- Closes the underside of a small steering servo and backs the units inside it. 100,000 a year.
- Datum: middle of the servo's underside, x toward the lead, z up, in mm.
- The case above is 34 × 17.5 with R2 corners and ends at z 9. A spigot on it, set in by 0.8, reaches down to z 8.4.
- Four screws come from below at (±14.9, ±6.65): 1.7 thread, head 3.0 × 0.9, bearing at z 1.0. No head may stand out.
- The motor's rear boss, 4 across, ends at x −8.66, z 1.5, and must not drop. A capacitor beside it hangs to z 1.05.
- The position sensor's back, 9.5 square, is at x 8.2, z 10.7. It needs backing while a gear is pressed on from above. Its three lugs hang at x 6.7, y 0 and ±2.5, down to z 7.7.
- A rubber grommet, 6.6 wide, sits half in this part, 1.5 deep, at x 17.
- Dust and splashes outside.

This is a shallow tray with a few jobs on its floor, so I mould it in ABS, like a lid. The walls are 1.3 mm and the floor 1.0, with 2° of draft so that it leaves the tool easily.

A rebate 0.6 wide and 0.6 deep, inside a lip 0.7 thick, takes the case's spigot. The step makes a longer path for water than a flat seam.

At each corner a notch 1.0 deep hides the 0.9 screw head. The floor steps up over the notches, so the wall stays about 1 mm there.

A low ring, 4 across, rises to z 1.5 and meets the motor's boss. Two posts, 2.2 across at y ±4, stand beside the sensor's lugs and end 0.09 short of its back. In service they leave the sensor free, but when the gear is pressed on they take the push.

Half of the grommet's notch is cut in the rim, so the lead is laid in and not threaded through.

The part in CadQuery (millimetres):

```python
"""Bottom cover."""

import math

import cadquery as cq

DRAFT = 0.6  # least draft of a moulded wall
INNER_R = 0.35  # inside corners of the mouldings
LEAD_IN = 0.3  # chamfer of bores and spigots
CASE_L = 34
CASE_W = 17.5
CASE_R = 2
LOWER_SEAM = 9
BOTTOM_DRAFT = 2
EDGE_R = 0.5
FLOOR = 1.0
BOTTOM_WALL = 1.3
MIDDLE_WALL = 1.5
RIM_STEP = 0.7
RIM_DEPTH = 0.6
SCREW_INSET = 2.1
SCREW_X, SCREW_Y = CASE_L / 2 - SCREW_INSET, CASE_W / 2 - SCREW_INSET
SCREWS = [(i * SCREW_X, j * SCREW_Y) for i in (-1, 1) for j in (-1, 1)]
NOTCH_R, NOTCH_H = 1.9, 1.0  # corner notches for the screw heads
POST_R = 2.0
CASE_SCREW_HOLE = 2.0
DECK_UNDER = 17.2
RIB = 1.1
SMALL_R = 0.25
STAGES = [(0.3, 8, 42), (0.3, 11, 41), (0.4, 8, 31), (0.6, 8, 23)]
OPENING = 0.03  # added to each centre distance of the servo's gears, which place the motor
CENTRES = [module * (pinion + wheel) / 2 + OPENING for module, pinion, wheel in STAGES]
OUTPUT_X = 8.2
CENTRE_X = OUTPUT_X - CENTRES[3]
MOTOR_X = CENTRE_X - CENTRES[0]
END_PLAY = 0.18
MOTOR_L = 15
MOTOR_BOSS_D = 4
MOTOR_BOSS_H = 0.7
POT_H = 5
POT_BUSH_H = 1.2
POT_FLOAT = 0.3
POT_Z = DECK_UNDER - POT_FLOAT - POT_BUSH_H
POT_POST_D, POT_POST_Y = 2.2, 4
GROMMET_W = 6.6
GROMMET_H = 3


def level(z):
    return cq.Workplane("XY", origin=(0, 0, z))


def case_outline(inset=0.0):
    """The case's outline, set in by a wall."""
    return (
        cq.Sketch()
        .rect(CASE_L - 2 * inset, CASE_W - 2 * inset)
        .vertices()
        .fillet(max(CASE_R - inset, 0.5))
    )


def room_outline(z, wall, post_r, r):
    """The hollow of a case part at z, blended into its corner posts."""
    x, y = CASE_L / 2 - wall, CASE_W / 2 - wall
    a, b = SCREW_X - post_r, SCREW_Y - post_r
    # Ends of the arcs in one quarter, then in all four
    quarter = [(x, b - r), (x - r, b), (SCREW_X, b), (a, SCREW_Y), (a, y - r), (a - r, y)]
    points = (
        quarter
        + [(-px, py) for px, py in reversed(quarter)]
        + [(-px, -py) for px, py in quarter]
        + [(px, -py) for px, py in reversed(quarter)]
    )
    path = level(z).moveTo(*points[-1])
    for start, end in zip(points[::2], points[1::2]):
        path = path.lineTo(*start).tangentArcPoint(end, relative=False)
    return path.close().val()


def room(wall, post_r, z0, z1):
    """The hollow from z0 down to z1, narrowing by the draft angle as it goes."""
    r = INNER_R + 0.1
    d = (z0 - z1) * math.tan(math.radians(BOTTOM_DRAFT))
    top = room_outline(z0, wall, post_r, r)
    bottom = room_outline(z1, wall + d, post_r + d, r - d)
    return cq.Workplane(obj=cq.Solid.makeLoft([top, bottom], True))


rebate = LOWER_SEAM - RIM_DEPTH
cover = (
    level(LOWER_SEAM)
    .placeSketch(case_outline())
    .extrude(-LOWER_SEAM, taper=BOTTOM_DRAFT)
    .faces("<Z")
    .edges()
    .fillet(EDGE_R)
)

# The four corners of the case, each rounded about its screw
side = 8
notches = (
    cq.Workplane("XY")
    .rarray(2 * (SCREW_X - NOTCH_R) + side, 2 * (SCREW_Y - NOTCH_R) + side, 2, 2)
    .box(side, side, NOTCH_H, centered=(True, True, False))
    .edges("|Z")
    .fillet(NOTCH_R)
)
cover = cover.cut(notches)

# Room, stepped over the corner notches
cover = cover.cut(room(BOTTOM_WALL, POST_R, rebate, NOTCH_H + FLOOR))
lower_room = room(BOTTOM_WALL + 0.3, NOTCH_R + FLOOR, NOTCH_H + FLOOR, FLOOR)
cover = cover.cut(lower_room.faces("<Z").edges().fillet(INNER_R))
cover = cover.cut(level(rebate).placeSketch(case_outline(RIM_STEP)).extrude(RIM_DEPTH))

# Two posts that back the potentiometer while the output gear is pressed home
pot_posts = (
    level(FLOOR)
    .pushPoints([(OUTPUT_X, -POT_POST_Y), (OUTPUT_X, POT_POST_Y)])
    .circle(POT_POST_D / 2)
    .extrude(POT_Z - POT_H - END_PLAY / 2 - FLOOR, taper=DRAFT)
    .faces(">Z")
    .edges()
    .fillet(SMALL_R)
)
cover = cover.union(pot_posts)

# Ring that holds the motor up against the deck
backing = DECK_UNDER - MOTOR_L - MOTOR_BOSS_H
ring = level(FLOOR).center(MOTOR_X, 0).circle(MOTOR_BOSS_D / 2).extrude(backing - FLOOR, taper=DRAFT)
ring_bore = (
    level(backing)
    .center(MOTOR_X, 0)
    .circle(MOTOR_BOSS_D / 2 - RIB)
    .extrude(FLOOR - backing, taper=DRAFT)
)
cover = cover.union(ring).cut(ring_bore)

# Screw holes, with a chamfer at the mouth
screw_holes = (
    level(rebate)
    .pushPoints(SCREWS)
    .circle((CASE_SCREW_HOLE + 0.1) / 2)
    .extrude(NOTCH_H - rebate, taper=DRAFT)
)
lead_ins = (
    level(NOTCH_H)
    .pushPoints(SCREWS)
    .circle((CASE_SCREW_HOLE - 0.4) / 2 + LEAD_IN)
    .extrude(LEAD_IN + 0.1, taper=45)
)
cover = cover.cut(screw_holes).cut(lead_ins)

# Lower half of the grommet's notch
grommet_notch = (
    level(LOWER_SEAM - GROMMET_H / 2)
    .center(CASE_L / 2, 0)
    .rect(3 * MIDDLE_WALL, GROMMET_W)
    .extrude(GROMMET_H / 2)
)
cover = cover.cut(grommet_notch)

result = cover
```
